Users read the shaker's state from a light in the top of its end cover, but the LEDs sit on the control board far below. Please design the piece that brings the light up.

Measure from the cover's outer end face and the board's top.

- Window: a slot with round ends, 16.1 x 4.5 mm, long side across the module, its middle 7 mm from the end face. The cover is black polycarbonate; its underside there is 35.6 mm above the board and its top 37.9 mm.
- LEDs: straight below the window. Keep 2 mm above the board free for them.
- A fixed metal plate, 21 to 27 mm above the board, comes within 9.5 mm of the end face.

The top gets small spills and is wiped with alcohol or dilute bleach; nothing may run in through the window. We need 1,000 a year.

The light has to travel about 35 mm and the window has to stay closed, so one clear piece does both. I mould it in polycarbonate, like the cover: the two expand alike and can be glued.

- The head is 16 x 4.4 mm and fills the window with 0.05 mm of play all round. It is 2.2 mm high and ends just below the cover's top, where a cloth does not catch it.
- A flange of 7.4 x 20 mm, 1.5 mm thick, lies against the cover's underside. It gives a glue land at least 1.4 mm wide round the whole window, which keeps spills out.
- The stem starts at 3.4 x 13 mm and ends 2.4 mm above the board, clear of the LEDs. A draft of 1° over its 31.7 mm lets it leave the mould and narrows its foot to 2.3 x 11.9 mm.
- The stem passes the metal plate with 0.9 mm to spare.

CAD program (FreeCAD, mm):

```python
"""Light pipe, upright as fitted.

The origin is the window's middle at the cover's underside, 7 mm from the end face and 35.6 mm above the board; y runs across the module.
HEIGHT (the cover's top) and PIPE_FOOT are measured from the module's underside, 14.1 mm below the board's top.
HOOD_T is the thickness of the cover's top.
"""

import math

import FreeCAD as App
import Part
from FreeCAD import Vector

HEIGHT = 52
DRAFT = 1
HOOD_T = 2.3
LIGHT_L = 16
LIGHT_W = 4.4
PIPE_FOOT = 16.5


def rounded_rectangle(length, width, z, r):
    """A centred rectangle with round corners, as a wire at height z."""
    x, y = length / 2 - r, width / 2 - r
    corners = [(x, y, 0), (-x, y, 90), (-x, -y, 180), (x, -y, 270)]
    arcs = [Part.makeCircle(r, Vector(cx, cy, z), Vector(0, 0, 1), a, a + 90) for cx, cy, a in corners]
    edges = []
    for i, arc in enumerate(arcs):
        following = arcs[(i + 1) % 4]
        start = arc.valueAt(arc.LastParameter)
        end = following.valueAt(following.FirstParameter)
        edges += [arc, Part.makeLine(start, end)]
    return Part.Wire(edges)


r = LIGHT_W / 2
y = LIGHT_L / 2 - r
slot = Part.Wire([
    Part.makeLine(Vector(r, -y, 0), Vector(r, y, 0)),
    Part.Arc(Vector(r, y, 0), Vector(0, y + r, 0), Vector(-r, y, 0)).toShape(),
    Part.makeLine(Vector(-r, y, 0), Vector(-r, -y, 0)),
    Part.Arc(Vector(-r, -y, 0), Vector(0, -y - r, 0), Vector(r, -y, 0)).toShape(),
])
pipe = Part.Face(slot).extrude(Vector(0, 0, HOOD_T - 0.1))

# glued to the cover's underside
flange = Part.Face(rounded_rectangle(LIGHT_W + 3, LIGHT_L + 4, -1.5, 1)).extrude(Vector(0, 0, 1.5))

# reaches down to the LEDs
z_foot = PIPE_FOOT + HOOD_T - HEIGHT
inset = (-1.5 - z_foot) * math.tan(math.radians(DRAFT))
leg = Part.makeLoft([
    rounded_rectangle(3.4 - 2 * inset, LIGHT_L - 3 - 2 * inset, z_foot, 1 - inset),
    rounded_rectangle(3.4, LIGHT_L - 3, -1.5, 1),
], True, True)

result = pipe.fuse([flange, leg]).removeSplitter()
Part.show(result)
```
